- A coloured accent for the white flank of a reception robot. It carries the blue of the tub below up onto the skirt.
- Datum: the robot's vertical axis, heights from the floor, angles from the middle of the back, mm.
- It lies on the skirt, whose radius is 261.5 up to height 215. Above that the skirt also curves inward, on an arc of 261.5 radius.
- Tub rim below: top at 139, radius 263.9 to 266.9.
- Keep clear of a sonar, 16 across, at 20.5 degrees and height 158, and of the skirt's joint at 90 degrees.
- No load but hands, bags and cleaning cloths.
- Needed: 200 a year.

Above height 215 the skirt curves both ways, so a strip bent from flat sheet wouldn't lie down at the top. I mould the fin in ABS with the skirt's own curve on its back, and paint it blue.

It is 2 mm thick, with 0.1 mm left for adhesive. It needs no strength of its own, and a thin edge gives a cloth little to catch. Its lower edge stands at 139.5, half a millimetre over the tub's rim, so the two blues read as one.

The outline climbs to 253 and falls away in a long slope. Its upper corners are rounded by 32 to 55 mm, so they aren't easily peeled up. Mounted 58 degrees round from the back, it runs from about 29 to 82 degrees, clear of the sonar and of the joint. The mould opens straight along the fin's middle, and the curve gives the faces no undercut.

The model, in FreeCAD:

```python
"""Left fin. Drawn facing +y; it lies on the skirt 58 degrees round from the back."""

import math
import FreeCAD as App
import Part
from FreeCAD import Vector

TRIM = 2  # overlays
BOND = 0.1  # adhesive under overlays and blocks
SKIRT_R, SKIRT_Z, SKIRT_KNEE, SKIRT_SLOPE = 261.5, 129, 285, 30
FIN = [(-125, 139.5), (-97, 150, 25), (-62, 253, 32), (10, 253, 55), (88, 195, 55), (105, 139.5)]


def outline(corners):
    """A face in the XZ plane through corners (x, z) or (x, z, blend radius)."""
    points, ends, edges = [Vector(c[0], 0, c[1]) for c in corners], [], []
    for k, c in enumerate(corners):
        back = (points[k - 1] - points[k]).normalize()
        on = (points[(k + 1) % len(points)] - points[k]).normalize()
        radius, angle = c[2] if len(c) > 2 else 0, back.getAngle(on) / 2
        leg = radius / math.tan(angle) if radius else 0
        middle = points[k] + (back + on).normalize() * (radius * (1 / math.sin(angle) - 1)) if radius else None
        ends.append((points[k] + back * leg, middle, points[k] + on * leg))
    for (start, middle, end), following in zip(ends, ends[1:] + ends[:1]):
        if middle is not None:
            edges.append(Part.Arc(start, middle, end).toShape())
        edges.append(Part.LineSegment(end, following[0]).toShape())
    return Part.Face(Part.Wire(edges))


def skirt_body(outside):
    """The solid inside the skirt's surface moved outward: a cylinder with a spherical shoulder on it."""
    radius = SKIRT_R + outside
    shoulder_z = SKIRT_KNEE - SKIRT_R * math.tan(math.radians(SKIRT_SLOPE / 2))
    barrel = Part.makeCylinder(radius, shoulder_z - SKIRT_Z, Vector(0, 0, SKIRT_Z))
    shoulder = Part.makeSphere(radius, Vector(0, 0, shoulder_z), Vector(0, 0, 1), 0, SKIRT_SLOPE, 360)
    return barrel.fuse(shoulder).removeSplitter()


fin = outline(FIN).extrude(Vector(0, SKIRT_R + 5, 0))
fin = fin.common(skirt_body(BOND + TRIM)).cut(skirt_body(BOND))

result = fin
Part.show(result)
```
